A lock nut clamps the bearings on an actuator's ball screw, and something must carry its force to them. Measure from the rear face of the rear bearing.

- Bearing inner ring: 12 mm bore, 17 mm outside. The outer ring and seal must not be touched.
- Shaft: 12 mm, ending at 13.5 mm, where it steps down for a coupling.
- Lock nut: M12 x 1, 8 mm long. Its radial M3 set screw lies 5.5 mm from its front face and must be reached from above.
- A fixed retainer with a 23.5 mm bore surrounds the shaft and ends at 8.2 mm.
- It turns at up to 2,700 rpm, and the clamping force must not tilt the rings.
- 2,000 a year.

Length is the only real choice. The set screw's near edge sits 4 mm behind the nut's front face and must come out past the retainer at 8.2 mm, so the ring must be longer than 4.2 mm. The nut must also end before the shaft's step at 13.5 mm, so it can't exceed 5.5 mm. I take 5 mm, which leaves 0.8 mm at the retainer and 0.5 mm at the step.

The outside is 17 mm, the same as the inner ring, so it covers that ring's face and stays off the seal. The bore is 12.1 mm and slips over the shaft.

It is a plain turned ring in free-cutting steel, blackened. Both ends are faced, because faces out of parallel would tilt the bearing rings. Edges are broken by 0.3 mm.

The model, in build123d:

```python
"""Spacer."""

from build123d import *

BREAK = 0.3
BEARING_BORE = 12
BEARING_RING = 17
SPACER_L = 5
UP = (Align.CENTER, Align.CENTER, Align.MIN)


def end_edges(part, axis=Axis.Z):
    """The edges of a piece's two end faces."""
    faces = part.faces().filter_by(axis).sort_by(axis)
    return faces[0].edges() + faces[-1].edges()


def ring(d, bore, length, edge=BREAK):
    with BuildPart() as part:
        Cylinder(d / 2, length, align=UP)
        Hole(bore / 2)
        if edge:
            chamfer(end_edges(part), edge)
    return part.part


SPACER = (BEARING_RING, BEARING_BORE + 0.1, SPACER_L)

result = ring(*SPACER)
```
